- Upright wall of a robot's turret, one each side, 300 a year. Datum: shoulder axis, x forward, y up.
- Shoulder bearing: 28 mm outside, flanged, 900 N.
- Floor: 12 mm thick, underside at y = -126. At y = -120, M5 screws at x = -164, -69, 26 and 5 mm dowels at -124, 10.
- Two cross rods and a short post, M5: (34, -88), (-177, -22), (-77, 18.5).
- Motors pass through one wall: 52 mm at (-103, -82), 42 mm at (-144, -38.5), both shifting 3 mm along x.
- A 36 mm motor at (-12.6, -89.5) slides 7 mm toward the shoulder and 4 mm away, clamped by two M4 screws 24.5 mm ahead of it.
- One wall also takes a circuit board, an 8 mm switch at (0, -38.5) and cables; the other a four-screw chain guard and one cable.
- A thin formed cover fits round the edge, held by three M4 screws.

The two walls need different small holes, but they share the bearing, floor, rods and sliding motor. I put all the holes in one pattern, right through, so that one part serves both sides.

It is milled from 10 mm 6061-T6 plate. That thickness seats the bearing, whose flange rests on the outer face, and leaves 3 mm each side of the M4 threads cut into the edge for the cover.

The bearing bore is 27.98 mm for a press fit. The dowel holes are reamed from it, so both walls put the shoulder axis at the same height and the shaft runs true. The M5 screws only clamp.

The motors get openings 3 mm larger all round than they are, joined by a 26 mm wide slot. The sliding motor has a slot 38 mm wide, and its two screws share a narrow one beside it.

The outline follows the cover with a gap, and a raised pad meets it under each screw. Its edges are broken, and it is powder coated, with the bearing bore, the dowel holes and all threads masked, because the coat would spoil their fits.

CAD program (build123d, mm):

```python
"""Cheek. The program's origin lies 64 mm behind and 371 mm below the shoulder axis, the brief's datum; x is forward and y up in both."""

import math
from collections import namedtuple
from build123d import *

YAW = 18
LIFT = 29.4
BEND = -61.8
PITCH = -51.3
THREAD = {2: 0.4, 3: 0.5, 4: 0.7, 5: 0.8, 6: 1}  # ISO metric coarse pitches
CLEAR = {2: 2.4, 3: 3.4, 4: 4.5, 5: 5.5, 6: 6.6}  # ISO 273 medium
SEAT_FIT = -0.02
DOWEL_FIT = 5.02
SHOULDER = (64, 371)
COVER = [(116.5, 241.5), (116.5, 357.5), (43.5, 427), (-126, 355), (-126, 241.5)]
COVER_WALL = 2.5
COVER_DRAFT = 3
COVER_SCREW_ALONG = {0: 56, 2: 93, 3: 58}  # edge of the outline: distance from its start
CHEEK_T = 10
CHEEK_GAP = 2
FLOOR_Y = 245
FLOOR_T = 12
FLOOR_TOP = FLOOR_Y + FLOOR_T
CHEEK_SCREW_X, CHEEK_DOWEL_X = (-100, -5, 90), (-60, 74)
TIE_D, REAR_TIE_AT = 12, (-113, 349)  # the rear tie rod stands behind the elbow motor, away from its belt
BUFFER_ALONG = 8
SKIN_T = 1.5
FRONT_PANEL_X = 109
FRONT_PANEL_TOP = 284
TOP_PANEL_FRONT = (-12, 400)
FRONT_LIP_WAY = 146
TOP_LIP_WAY = -57
TRUNK_HOLE, CROSS_HOLE, CABLE_HOLE_D = (-3, 271), (20, 269), 16
RIBBON_SLOT = (-2, 379)
RIBBON_SCREW_Y = (353, 362)
TURRET_BOARD_AT = (4, 343)
TURRET_BOARD_HOLE = (39, 20)
UPPER_L = 339
FORE_L = 204
SHOULDER_BEARING = (15, 28, 7)
VANE_R = 43.5
SHOULDER_SENSOR_AT = (SHOULDER[0], SHOULDER[1] - VANE_R + 5)
BELT_PITCH = 5
BELT_BACK = 1.17
CHAIN_PITCH = 9.525
BASE_N = 64
ELBOW_BIG_N = 60
BIG_N = 52
ELBOW_N = 40
RELAY_N = 30
WRIST_N = 20
SPROCKET_N = 25
CHAIN_PINION_N = 11
Pinion = namedtuple("Pinion", "piece teeth width lane")  # between the flanges; from the motor's face to the belt's middle
BASE_PINION, ELBOW_PINION, WRIST_PINION = Pinion("Base pinion", 18, 16, 16), Pinion("Elbow pinion", 18, 11, 13.5), Pinion("Belt pinion", 16, 11, 13.5)
BASE_BELT_N, CHAIN_N, ELBOW_SHORT_N, WRIST_SHORT_N, ELBOW_LONG_N, WRIST_LONG_N, FORE_BELT_N = 75, 46, 100, 72, 178, 167, 102
SHOULDER_MOTOR_WAY, ELBOW_MOTOR_WAY, WRIST_MOTOR_WAY = -141.5, -165, -98  # seen from the shoulder
CASE_SCREWS = [(30, 44.5), (95, 35)]
Idler = namedtuple("Idler", "stud roller d length recess journal foot body screw thread")  # body: from the link's side to the roller
UPPER_IDLER = Idler("Middle stud", "Idler roller", 32, 9.6, 20, 12, 16, 18.5, 5, 12)
FORE_IDLER = Idler("Short stud", "Forearm roller", 25, 9.4, 15, 8, 12, 0.6, 4, 5.5)
Slot = namedtuple("Slot", "x y turn length width")
ELBOW_END_SLOT, SHOULDER_END_SLOT, FORE_SLOT = Slot(263.5, 14.5, 119, 24, 5.5), Slot(56.5, -15, 118, 24, 5.5), Slot(86.5, -13, 122, 19, 5)
Motor = namedtuple("Motor", "d gear can encoder boss pcd screw shaft out")
SHOULDER_MOTOR = Motor(52, 58, 68, 30, 28, 40, 5, 12, 29)  # the cap of this and the next holds a brake too
ELBOW_MOTOR = Motor(42, 45, 54, 24, 22, 32, 4, 8, 28)
WRIST_MOTOR = Motor(36, 30, 42, 14, 18, 28, 3, 8, 28)
LEG_Y = (19, 30)
LEG_SCREW_X = 9
WRIST_TAKE_UP = (-7, 4)
DOWN = (Align.CENTER, Align.CENTER, Align.MAX)


def polar(r, turn, about=(0, 0)):
    return about[0] + r * math.cos(math.radians(turn)), about[1] + r * math.sin(math.radians(turn))


def heading(a, b):
    return math.degrees(math.atan2(b[1] - a[1], b[0] - a[0]))


def corners(x, y, about=(0, 0)):
    return [(about[0] + i * x, about[1] + j * y) for i in (-1, 1) for j in (-1, 1)]


def inset(outline, by):
    """An anticlockwise polygon with each edge moved inward by its own amount."""
    points = []
    for k, p in enumerate(outline):
        (ax, ay), (bx, by_) = polar(1, heading(outline[k - 1], p) + 90), polar(1, heading(p, outline[(k + 1) % len(outline)]) + 90)
        det = ax * by_ - ay * bx
        points.append((p[0] + (by[k - 1] * by_ - by[k] * ay) / det, p[1] + (by[k] * ax - by[k - 1] * bx) / det))
    return points


def solve(error, low, high):
    for _ in range(50):
        middle = (low + high) / 2
        low, high = (middle, high) if error(middle) * error(low) > 0 else (low, middle)
    return low


class Loop:
    """A belt or chain, anticlockwise round wheels (centre, teeth). An Idler in place of the teeth is a roller on the belt's back.
    Lengths count in pitches; the first wheel has a groove at the angle phase."""

    def __init__(self, wheels, phase=0, chain=False):
        self.pitch = CHAIN_PITCH if chain else BELT_PITCH
        self.centres = [centre for centre, _ in wheels]
        self.radii = [-n.d / 2 - BELT_BACK if isinstance(n, Idler) else self.pitch / 2 / (math.sin(math.pi / n) if chain else math.pi / n) for _, n in wheels]
        self.steps = [math.degrees(self.pitch / r) if isinstance(n, Idler) else 360 / n for (_, n), r in zip(wheels, self.radii)]
        pairs = list(zip(self.centres, self.radii, self.centres[1:] + self.centres[:1], self.radii[1:] + self.radii[:1]))
        self.leaves = [heading(a, b) - math.degrees(math.acos((r - q) / math.dist(a, b))) for a, r, b, q in pairs]
        self.runs = [math.sqrt(math.dist(a, b) ** 2 - (r - q) ** 2) / self.pitch for a, r, b, q in pairs]
        self.wraps = [(self.leaves[k] - self.leaves[k - 1]) % math.copysign(360, step) / step for k, step in enumerate(self.steps)]
        self.length = sum(self.runs) + sum(self.wraps)
        self.first = (phase - self.leaves[-1]) / self.steps[0] % 1

    def point(self, along, out=0):
        along %= self.length
        for k, (centre, r) in enumerate(zip(self.centres, self.radii)):
            if along <= self.wraps[k]:
                return polar(r + out, self.leaves[k - 1] + along * self.steps[k], centre)
            along -= self.wraps[k]
            if along <= self.runs[k] + 1e-9:
                return polar(along * self.pitch, self.leaves[k] + 90, polar(r + out, self.leaves[k], centre))
            along -= self.runs[k]

    def groove(self, k):
        """The angle at which wheel k has a groove."""
        return self.leaves[k - 1] + (self.first - sum(self.wraps[:k]) - sum(self.runs[:k])) % 1 * self.steps[k]

    def wire(self, out):
        edges, along = [], 0
        for wrap, run in zip(self.wraps, self.runs):
            start, middle, end, onward = (self.point(along + s, out) for s in (0, wrap / 2, wrap, wrap + run))
            edges += [Edge.make_three_point_arc(start, middle, end), Edge.make_line(end, onward)]
            along += wrap + run
        return Wire(edges)


def taut(wheels, length, low, high, phase=0, chain=False):
    """The loop with its one adjustment set so that a belt of that many teeth is tight."""
    return Loop(wheels(solve(lambda setting: Loop(wheels(setting), chain=chain).length - length, low, high)), phase, chain)


def in_slot(slot, setting):
    return polar(setting, slot.turn, slot[:2])


AXLE, ELBOW, WRIST = (0, 0), (UPPER_L, 0), (FORE_L, 0)
FORE_BELT = taut(lambda s: [(WRIST, WRIST_N), (AXLE, WRIST_N), (in_slot(FORE_SLOT, s), FORE_IDLER)], FORE_BELT_N, -7, 7, PITCH)
ELBOW_LONG = taut(lambda s: [(ELBOW, ELBOW_N), (in_slot(ELBOW_END_SLOT, -s), UPPER_IDLER), (AXLE, ELBOW_N)], ELBOW_LONG_N, -9, 9, BEND)
WRIST_LONG = taut(lambda s: [(ELBOW, RELAY_N), (AXLE, RELAY_N), (in_slot(SHOULDER_END_SLOT, s), UPPER_IDLER)], WRIST_LONG_N, -9, 9, FORE_BELT.groove(1) + BEND)
WRIST_SHORT = taut(lambda c: [(SHOULDER, BIG_N), (polar(c, WRIST_MOTOR_WAY, SHOULDER), WRIST_PINION.teeth)], WRIST_SHORT_N, 70, 200, WRIST_LONG.groove(1) + LIFT)
ELBOW_SHORT = taut(lambda c: [(SHOULDER, ELBOW_BIG_N), (polar(c, ELBOW_MOTOR_WAY, SHOULDER), ELBOW_PINION.teeth)], ELBOW_SHORT_N, 70, 200, ELBOW_LONG.groove(2) + LIFT)
CHAIN = taut(lambda c: [(SHOULDER, SPROCKET_N), (polar(c, SHOULDER_MOTOR_WAY, SHOULDER), CHAIN_PINION_N)], CHAIN_N, 70, 200, LIFT, chain=True)
BASE_BELT = taut(lambda c: [(AXLE, BASE_N), ((-c, 0), BASE_PINION.teeth)], BASE_BELT_N, 70, 200, YAW)
SHOULDER_MOTOR_AT, ELBOW_MOTOR_AT, WRIST_MOTOR_AT, BASE_MOTOR_AT = (loop.centres[1] for loop in (CHAIN, ELBOW_SHORT, WRIST_SHORT, BASE_BELT))
DRAFT = math.tan(math.radians(COVER_DRAFT))


def on(points, z=0):
    return [Pos(x, y, z) for x, y in points]


def aim(point, way):
    return Location(Plane(origin=point, z_dir=way))


def bore(places, d, depth):
    with Locations(*places):
        Cylinder(d / 2, depth, align=DOWN, mode=Mode.SUBTRACT)


def tap(places, size, depth):
    """Blind tapped holes, drilled three pitches deeper than the thread."""
    bore(places, size, depth)
    bore(places, size - THREAD[size], depth + 3 * THREAD[size])


def cover_screws(z, sunk):
    """Where the cover's three screws stand, that far inside its rim's outline."""
    places = []
    for edge, along in COVER_SCREW_ALONG.items():
        way = heading(COVER[edge], COVER[edge + 1])
        places.append(aim((*polar(sunk, way + 90, polar(along, way, COVER[edge])), z), (*polar(1, way - 90), 0)))
    return places


WRIST_SLIDE = Pos(*WRIST_MOTOR_AT) * Rot(0, 0, WRIST_MOTOR_WAY)
FRONT_CORNER = (FRONT_PANEL_X - SKIN_T / 2, FRONT_PANEL_TOP)
LIPS = [(polar(BUFFER_ALONG, FRONT_LIP_WAY, FRONT_CORNER), FRONT_LIP_WAY - 90), (polar(BUFFER_ALONG, TOP_LIP_WAY, TOP_PANEL_FRONT), TOP_LIP_WAY + 90)]
FRONT_TIE_AT, BUFFER_POST_AT = (polar(-(TIE_D + SKIN_T) / 2 - 0.15, out, middle) for middle, out in LIPS)
TIE_SCREWS = [FRONT_TIE_AT, REAR_TIE_AT, BUFFER_POST_AT]
CASE = Pos(*SHOULDER) * Rot(0, 0, SHOULDER_MOTOR_WAY)

edge, pad = COVER_WALL + CHEEK_GAP, COVER_WALL + CHEEK_T * DRAFT
outline, travel = [], WRIST_TAKE_UP[1] - WRIST_TAKE_UP[0]
for k, corner in enumerate(inset(COVER, [edge] * 4 + [FLOOR_Y - COVER[0][1]])):
    outline.append(corner)
    if k in COVER_SCREW_ALONG:  # a pad carries the cover under each screw
        way = heading(COVER[k], COVER[k + 1])
        outline += [polar(sunk, way + 90, polar(COVER_SCREW_ALONG[k] + s, way, COVER[k])) for s, sunk in ((-14, edge), (-7, pad), (7, pad), (14, edge))]
with BuildPart() as cheek:
    with BuildSketch() as side:
        Polygon(*outline, align=None)
        fillet(side.vertices().filter_by(lambda v: v.Y > FLOOR_TOP), 6)
        with BuildSketch(mode=Mode.SUBTRACT):  # the motors reach through into the covers
            for at, motor in ((SHOULDER_MOTOR_AT, SHOULDER_MOTOR), (ELBOW_MOTOR_AT, ELBOW_MOTOR)):
                with Locations(at):
                    Circle(motor.d / 2 + 3)
            with Locations(Pos(*SHOULDER_MOTOR_AT) * Rot(0, 0, heading(SHOULDER_MOTOR_AT, ELBOW_MOTOR_AT))):
                Rectangle(math.dist(SHOULDER_MOTOR_AT, ELBOW_MOTOR_AT), 26, align=(Align.MIN, Align.CENTER))
        with Locations(RIBBON_SLOT):
            SlotOverall(22, 9, mode=Mode.SUBTRACT)
        with Locations(WRIST_SLIDE * Pos(sum(WRIST_TAKE_UP) / 2, 0)):  # a wrist motor and its bracket's screws slide here
            SlotCenterToCenter(travel, WRIST_MOTOR.d + 2, mode=Mode.SUBTRACT)
            with Locations((0, sum(LEG_Y) / 2)):
                SlotCenterToCenter(travel + 2 * LEG_SCREW_X, CLEAR[4], mode=Mode.SUBTRACT)
    extrude(amount=CHEEK_T)
    bore(on([(x, FLOOR_Y + FLOOR_T / 2) for x in CHEEK_DOWEL_X], CHEEK_T), DOWEL_FIT, CHEEK_T)
    bore(on([SHOULDER], CHEEK_T), SHOULDER_BEARING[1] + SEAT_FIT, CHEEK_T)
    bore(on([TRUNK_HOLE, CROSS_HOLE], CHEEK_T), CABLE_HOLE_D, CHEEK_T)
    bore(on([(x, FLOOR_Y + FLOOR_T / 2) for x in CHEEK_SCREW_X] + TIE_SCREWS, CHEEK_T), CLEAR[5], CHEEK_T)
    bore(on(corners(*TURRET_BOARD_HOLE, TURRET_BOARD_AT) + [(RIBBON_SLOT[0], y) for y in RIBBON_SCREW_Y], CHEEK_T), 3, CHEEK_T)
    bore([CASE * Pos(x, side * y, CHEEK_T) for x, y in CASE_SCREWS for side in (-1, 1)], CLEAR[3], CHEEK_T)
    bore(on([SHOULDER_SENSOR_AT], CHEEK_T), 8, CHEEK_T)
    tap(cover_screws(CHEEK_T / 2, pad), 4, 9)

result = cheek.part
```
